Inside a cryopump, a stack of seven equal plates at about 20 K freezes air and holds hydrogen. Design the plate; we need 2,800 a year.

The stack's axis is the datum. Three M4 rods pass through at 120 degrees on a 72 mm circle, and spacers 8 mm across and 16 mm long sit on them between the plates. Cold reaches the plate through the spacers' ends only. Up the middle runs a 38 mm cylinder with thin sensor wires taped to it. Its lower end is a disc of 56 mm, and the finished stack is slid up over it. The plates may touch neither.

Gas comes from below and from the side. Each plate carries a 21 mm wide band of 1.5 mm charcoal grains, which must be sheltered from gas coming straight up. The stack goes in through an opening of 160 mm. High vacuum, warmed to 70 °C now and then.

If the plate were flat, the charcoal would lie open to gas coming in from the side. So the rim turns up at 35 degrees, from 86 to about 127 mm across, and the charcoal lies on its upper side. Gas rising from below meets bare metal first. The slope is 24 mm long, enough for the 21 mm band, which makes about 70 cm² a plate.

The flat part has to seat the spacers, which reach from radius 32 to 40 mm. It runs from the centre hole at 30 mm to about 41 mm, where the bend begins. The 60 mm hole passes the 56 mm disc, and leaves 11 mm round the cylinder for the wires.

OFHC copper, 0.8 mm thick, carries the cold out from three small contacts. The plate is spun, and the 6 mm radius at the bend suits that. The three 4.5 mm holes are drilled in a jig, so that seven plates line up on the rods.

CAD program (FreeCAD, mm):

```python
"""Array plate."""

from math import cos, radians, sin, tan

import FreeCAD as App
import Part
from FreeCAD import Vector

CLEAR = {3: 3.4, 4: 4.5, 5: 5.5, 6: 6.6, 8: 9}
SHIELD_R = 6
PANEL_HOLE = 60
DISH_FLAT = 86
DISH_D = 126
DISH_SLOPE = 35
DISH_T = 0.8
DISH_RISE = (DISH_D - DISH_FLAT) / 2 * tan(radians(DISH_SLOPE))
POST_PCD = 72


def polar(r, angle):
    return r * cos(radians(angle)), r * sin(radians(angle))


def circle_of(pcd, count, start=0):
    return [polar(pcd / 2, start + 360 * k / count) for k in range(count)]


POST_AT = circle_of(POST_PCD, 3, 65)


def bore(shape, d, z0, z1, at=((0, 0),)):
    return shape.cut([Part.makeCylinder(d / 2, z1 - z0, Vector(x, y, z0)) for x, y in at])


def make_dish(flat, slope, rise, t, corner):
    """Sheet that is flat out to a radius and rises from there; its thickness lies underneath."""
    rim, (dr, dz) = flat + rise / tan(radians(slope)), polar(t, slope - 90)

    # Both bends share one centre
    centre = Vector(flat - corner * tan(radians(slope / 2)), 0, corner)

    def bend(r):
        points = []
        for angle in (-90, slope / 2 - 90, slope - 90):
            x, z = polar(r, angle)
            points.append(centre + Vector(x, 0, z))
        return points

    top, under = bend(corner), bend(corner + t)
    rim_top, rim_under = Vector(rim, 0, rise), Vector(rim + dr, 0, rise + dz)
    axis_top, axis_under = Vector(0, 0, 0), Vector(0, 0, -t)

    section = Part.Wire([
        Part.makeLine(axis_under, under[0]),
        Part.Arc(*under).toShape(),
        Part.makeLine(under[2], rim_under),
        Part.makeLine(rim_under, rim_top),
        Part.makeLine(rim_top, top[2]),
        Part.Arc(*reversed(top)).toShape(),
        Part.makeLine(top[0], axis_top),
        Part.makeLine(axis_top, axis_under),
    ])
    return Part.Face(section).revolve(Vector(0, 0, 0), Vector(0, 0, 1), 360)


plate = make_dish(DISH_FLAT / 2, DISH_SLOPE, DISH_RISE, DISH_T, SHIELD_R)
plate = bore(plate, PANEL_HOLE, -DISH_T - 1, 1)
plate = bore(plate, CLEAR[4], -DISH_T - 1, 1, POST_AT)

result = plate
Part.show(result)
```
